- Both legs of a hanging mannequin are fixed to this part, and it hangs from the hips.
- Datum: the figure's centre line; x to the left, y to the back.
- Above: four standoffs with M4 threads at (±53, ±72).
- Below, each leg: the top edge of a 6 mm upright plate along y = 3, with M3 threads at x = ±54, ±84 and ±118. A rib in front of it has M3 threads at x = ±69, y = -17 and -28.
- On top: a bar that holds the crotch cover, with 3.4 mm holes at (27, ±14).
- Load: a 100 N tug in any direction at an ankle, up to 766 mm below.
- The standoffs' screws are reached from below, all others from above.
- 30 a year.

The tug gives 100 x 0.766 = 77 N m, and it may come from any side.

Sideways, the leg's outer screws share it as a couple of 77/0.064 = 1,200 N. At x = 72 the plate is 78 mm wide. In 6 mm aluminium that gives 118 MPa, with the leg's own stiffness left out. The bridge sees more. The standoffs, 106 mm apart from side to side, take 77/0.106 = 730 N a side, so at x = 20, 73 mm from the far pair, 53 N m is left on a width of 44 mm: about 200 MPa. Fore and aft, the standoffs 144 mm apart take 530 N. The arm that reaches to them is 28 mm wide where it is worst, at y = -40, and sees about 100 MPa. 6061-T6 yields near 275, so 6 mm is enough, with a factor of 1.4 at the bridge.

The shape follows the screws: two wide wings over the legs, four arms out to the standoffs, and a 44 mm bridge in the middle. It is flat, so laser cutting and drilling make all of it. The bar's two holes are tapped M3; all others are clearance holes.

The part in CadQuery (millimetres):

```python
"""Pelvis plate."""

import cadquery as cq

CROTCH_SCREW_X = 27
CLEAR = {3: 3.4, 4: 4.5, 5: 5.5, 6: 6.6, 8: 9}
PLATE = 6
PILLAR_X = 53
PILLAR_Y = 72
PELVIS_EDGE = ((20, 22), (42, 40), (46, 78), (59, 78), (72, 44), (126, 30), (126, -14), (72, -34), (59, -78), (46, -78), (42, -40), (20, -22))
CROTCH_BAR_SCREWS = (-14, 14)
LEG_SCREWS = (54, 84, 118)
LEG_RIB_X = 69
LEG_RIB_TOP_SCREWS = (17, 28)


def plate(edge, corner=3, thickness=PLATE):
    """A plate below z = 0."""
    return cq.Workplane("XY").polyline(edge).close().extrude(-thickness).edges("|Z").fillet(corner)


def leg_screws(side):
    """Down through the pelvis plate: into the leg plate's edge, then into its rib."""
    return [*((side * x, PLATE / 2) for x in LEG_SCREWS), *((side * LEG_RIB_X, -y) for y in LEG_RIB_TOP_SCREWS)]


result = (
    plate([*PELVIS_EDGE, *((-x, y) for x, y in PELVIS_EDGE[::-1])])
    .faces(">Z")
    .workplane(origin=(0, 0, 0))
    .rarray(2 * PILLAR_X, 2 * PILLAR_Y, 2, 2)
    .hole(CLEAR[4])
    .pushPoints([(CROTCH_SCREW_X, y) for y in CROTCH_BAR_SCREWS])
    .hole(3)
    .pushPoints([at for side in (1, -1) for at in leg_screws(side)])
    .hole(CLEAR[3])
)
```
